A racing quadcopter needs 4,000 of these a year, each carrying one motor out from the cage. Measure outward from the face of the cage's post and up from the ground. The post is 4 mm wide and stands from 8 to 38 mm high, with a clamping cheek against each flank. Three M3 screws cross at 6.2 mm out (11.2 and 34.8 mm high) and at 14.5 mm out (23 mm high). The cheeks end 17.7 mm out. The motor axis is 69 mm out. Its mount is 4 mm thick with its seat 25 mm high, needs a support 11.2 mm long between end stops, and grips with two lugs 5.5 mm wide and 3.72 mm apart on an M3 bolt 15.45 mm high. A brace 2.5 mm thick lies under the mount beside one flank, from 18.5 to 21 mm high, and passes a side knock on to the next arm. The motor lifts with 14 N. Little should block the propeller wash, the aircraft lands on this part, and bare leads lying along it must not short.

Standing the sheet on edge gives 12 mm of depth against the thrust and only 4 mm across the wash. Under 14 N the stress is about 6 MPa. The material is phenolic laminate, because leads lie on it. It is routed in one set-up.

The root flares to a fork 30 mm high, whose two heels seat on the post and square the arm. Radii of 20 and 10 mm blend the flare.

A notch 11.2 mm long holds the mount, with drilled reliefs in its corners so that the mount reaches the floor. Sheet thickness varies, so one face is milled down to 3.7 mm where the lugs grip. The top edge is at 24.5 mm, 0.5 mm under the motor seat.

The same outline forms a foot just beyond the motor axis and a bumper 13.8 mm past it. Sideways the arm is weak and breaks at about 75 N at the motor.

The part in CadQuery (millimetres):

```python
"""Arm. x: station along the arm, 26.5 at the face of the cage's post, y: height above the feet."""

import math
import cadquery as cq

REACH = 95.5  # station of the motor axis
FLOOR = 8  # cage floor above the feet
CAGE_H = 30
MID = FLOOR + CAGE_H / 2
ROOF = FLOOR + CAGE_H
SEAT = 25  # motor seats above the feet
M3_FIT = 3.1  # holes that locate their piece on its screws
PLAY = 0.1  # between two milled faces
LAND_PLAY = 0.3  # round the lug that lies on the arm's land
RELIEF_D = 1.6  # at the inside corners of the notch
CAP_D = 5.5
FORK_END = 26.5  # both heels of the fork seat on the post here: they square the arm and share its sideways moment
ROOT_SHOULDER = 34.7
ROOT_NOSE = 44.2
ROOT_NOSE_H = 4.6
ROOT_SLOPE = (CAGE_H - ROOT_NOSE_H) / 2 / (ROOT_NOSE - ROOT_SHOULDER)
WINDOW_H = 18.4
WINDOW_TIP = 38.8
WINDOW_SHOULDER = WINDOW_TIP - WINDOW_H / 2 / ROOT_SLOPE
WINDOW_R = 1.8
ROOT_PAIR, ROOT_PAIR_PITCH, ROOT_SINGLE = 32.7, 23.6, 41
ROOT_HOLES = [(ROOT_PAIR, ROOT_PAIR_PITCH / 2), (ROOT_SINGLE, 0), (ROOT_PAIR, -ROOT_PAIR_PITCH / 2)]
ARM_T = 4  # sheet sorted to within 0.05
ARM_DEPTH = 12
ARM_LOW = 12.5
ARM_TOP = ARM_LOW + ARM_DEPTH
FLARE_TOP_R, FLARE_LOW_R = 20, 10
NOTCH_L = 11.2  # its four edges lie against the flanks of the mount's lobes
LAND_T = 3.7  # one face is milled down where the lugs grip, so that each arm fits them alike
ARM_TIP = [(-4.8, ARM_LOW, 6), (-3.8, 6, 1), (1.4, 0, 1), (4.1, 0, 1), (5, 2, 1), (5.6, 14.6, 4), (11.3, 15.7, 1),
           (13.8, 18.3, 1), (13.8, 20.5, 1), (10, ARM_TOP, 1)]
MOUNT_T = 4
LUG_W = 5.5
BRACE_T = 2.5  # it nearly fills the room between lobes and bolt head
BRACE_PLAY = 0.3  # the bolt's head passes under the thickest sheet
BRACE_DROP = MOUNT_T + BRACE_T  # its underside below the seat
BOLT_DROP = BRACE_DROP + BRACE_PLAY + CAP_D / 2  # bolt axis below the seat


def rounded_polygon(corners):
    """A sketch through corners (x, y, radius)."""
    points = [c[:2] for c in corners]
    shape = cq.Sketch().polygon(points + points[:1])
    for x, y, radius in corners:
        if radius:
            shape.reset().vertices(cq.selectors.NearestToPointSelector((x, y, 0))).fillet(radius)
    return shape.reset()


def relief_at(x, y, way_x, way_y):
    """Centre of the relief that clears the inside corner x, y, which is open toward way_x, way_y."""
    step = (RELIEF_D / 2 - PLAY / 2) / math.sqrt(2)
    return x + way_x * step, y + way_y * step


def lug_land():
    """Round the bolt hole, and open to the notch above it."""
    width = LUG_W + LAND_PLAY
    return (
        cq.Workplane("XY", origin=(REACH, SEAT - (MOUNT_T + BOLT_DROP) / 2, LAND_T))
        .slot2D(BOLT_DROP - MOUNT_T + width, width, 90)
        .extrude(ARM_T - LAND_T)
    )


notch_floor = SEAT - MOUNT_T
corners = [
    (FORK_END, FLOOR, 0), (ROOT_SHOULDER, FLOOR, 0), (ROOT_SHOULDER + (ARM_LOW - FLOOR) / ROOT_SLOPE, ARM_LOW, FLARE_LOW_R),
    *[(REACH + x, y, r) for x, y, r in ARM_TIP],
    (ROOT_SHOULDER + (ROOF - ARM_TOP) / ROOT_SLOPE, ARM_TOP, FLARE_TOP_R), (ROOT_SHOULDER, ROOF, 0), (FORK_END, ROOF, 0),
    (FORK_END, MID + WINDOW_H / 2, 0), (WINDOW_SHOULDER, MID + WINDOW_H / 2, WINDOW_R), (WINDOW_TIP, MID, WINDOW_R),
    (WINDOW_SHOULDER, MID - WINDOW_H / 2, WINDOW_R), (FORK_END, MID - WINDOW_H / 2, 0),
]
arm = (
    cq.Workplane("XY")
    .placeSketch(rounded_polygon(corners))
    .extrude(ARM_T)
    .moveTo(REACH, notch_floor + MOUNT_T / 2)
    .rect(NOTCH_L, MOUNT_T)
    .cutBlind(ARM_T)
    .pushPoints([relief_at(REACH + end * NOTCH_L / 2, notch_floor, -end, 1) for end in (-1, 1)])
    .circle(RELIEF_D / 2)
    .cutBlind(ARM_T)
    .cut(lug_land())
    .pushPoints([*[(x, MID + y) for x, y in ROOT_HOLES], (REACH, SEAT - BOLT_DROP)])
    .circle(M3_FIT / 2)
    .cutBlind(ARM_T)
)

result = arm
```
